A stamping die for brass terminals needs a punch for a closed 6 x 4 mm hole. We need 20 a year.

Depths at the bottom of the stroke run down from the punch plate's top, which a hard backing plate covers.

- Punch plate: window 6.1 x 4.1 mm from 0 to 12, wider below. A round pocket, 5.5 mm across and 5.1 deep, is centred on one 6 mm side.
- Stripper, 30 to 50: window 6.016 x 4.016 mm, corners R 0.508; it guides the tip. Released, it sits 4 mm lower and must still cover the tip.
- Strip, 50 to 50.6: shear strength 350 MPa.
- Die, from 50.6: opening 6.07 x 4.07 mm, corners R 0.535.
- Burrs: 0.05 mm at most.
- Speed: up to 400 strokes a minute, oiled strip.
- Pull-off: allow 20% of the cutting force.
- Regrinds: at least five of 0.1 mm, without shimming.

The stripper window and die opening set the section: 6 x 4 mm with R 0.5 corners. That leaves 0.008 mm a side in the stripper and an even 0.035 mm in the die, to keep burrs small.

The punch is 51.5 mm long, so it enters the die by 0.9 mm. Six regrinds leave 0.3 mm. With the stripper released, the tip is 2.5 mm inside it.

Cutting takes 19.1 x 0.6 x 350 = 4.0 kN, or 4,000 / 20 = 200 MPa in the shank, where a spring bore leaves 20 of the 23.8 mm². The backing plate takes this on the flat top. Edge wear matters more, hence hardened M2.

A plain flat tip would be a weak spot: at 400 strokes a minute an oiled slug can stick to it and ride up out of the die, the more so as regrinds shorten the entry. The oil film can hold it with up to 0.1 x 23.8 = 2.4 N, so a 1 mm ejector pin in the tip, standing out 0.5 mm on a 4 N spring, pushes it off. The pin is 8.5 mm long under a 2 mm head and slides in a 1.1 mm hole. The 2.2 mm spring bore runs from the top, where the backing plate holds the spring in, to 8 mm above the tip and leaves walls of 0.9 mm. Pin and spring come out at the top for regrinding. After six regrinds the pin stands out 1.1 mm, still 2 mm inside the released stripper.

A heel in the pocket resists the 0.8 kN pull-off. It is 4 mm wide, 5 high and stands out 1.5; shear is 800 / (4 x 5) = 40 MPa. The pull sits 2.9 mm off the shank's axis, so it also bends the shank, whose section modulus is 6 x 4² / 6 = 16 mm³, or 15.4 mm³ with the spring bore: up to 800 x 2.9 / 15.4 = 151 MPa, and with 800 / 20 = 40 MPa of tension 191 MPa beside the heel. Hardened M2 bears that, but from a sharp corner under the heel a crack could start in hardening or in service, so this corner has R 0.2. The radius reaches 0.15 mm past the window's edge. We ask the punch plate's designer for a 0.3 mm chamfer on that edge at the pocket floor to clear it; the heel then bears from 2.35 to 3.5 mm off the axis. 

It is milled from bar, drilled, hardened and ground. One section below the heel lets the flanks grind straight through to the square, sharp tip.

The part in CadQuery (millimetres):

```python
"""Root punch, its tip on z = 0 and its top, the brief's depth 0, at z = 51.5. The cutting edges are ground square."""

import cadquery as cq

STRIPPER_T = 20
STRIPPER_BACK_T = 9.8
HOLDER_T = 20
STRIP_T = 0.6
RESERVE = 0.2  # stripper travel left at the bottom of the stroke
CUT = STRIP_T + 0.9
CORNER = 0.5
HEEL_W = 4
HEEL_OUT = 1.5
HEAD_H = 5
HEEL_R = 0.2  # under the heel; a 0.3 chamfer on the punch plate's window clears it
EJECTOR_HOLE_D = 1.1  # for a 1 mm ejector pin
SPRING_BORE_D = 2.2
SPRING_BORE_Z = 8  # the pin's head stops here, above the tip
PUNCH_L = HOLDER_T + RESERVE + STRIPPER_BACK_T + STRIPPER_T  # to the stripper's face at the bottom of the stroke

w, l, reach = 6, 4, CUT
height = PUNCH_L + reach
heel_width = min(HEEL_W, w - 2 * CORNER)

# An upright block with a heel on its near side
heel = (
    cq.Workplane("XY", origin=(0, -(l + HEEL_OUT) / 2, height - HEAD_H))
    .rect(heel_width, HEEL_OUT)
    .extrude(HEAD_H)
)
punch = (
    cq.Workplane("XY")
    .rect(w, l)
    .extrude(height)
    .edges("|Z")
    .fillet(CORNER)
    .union(heel)
    .edges(cq.selectors.NearestToPointSelector((0, -l / 2, height - HEAD_H)))
    .fillet(HEEL_R)
)

# The ejector pin's hole through the tip, and its spring's bore from the top
ejector_hole = cq.Workplane("XY").circle(EJECTOR_HOLE_D / 2).extrude(height)
spring_bore = (
    cq.Workplane("XY", origin=(0, 0, SPRING_BORE_Z))
    .circle(SPRING_BORE_D / 2)
    .extrude(height - SPRING_BORE_Z)
)
punch = punch.cut(ejector_hole).cut(spring_bore)

result = punch
```
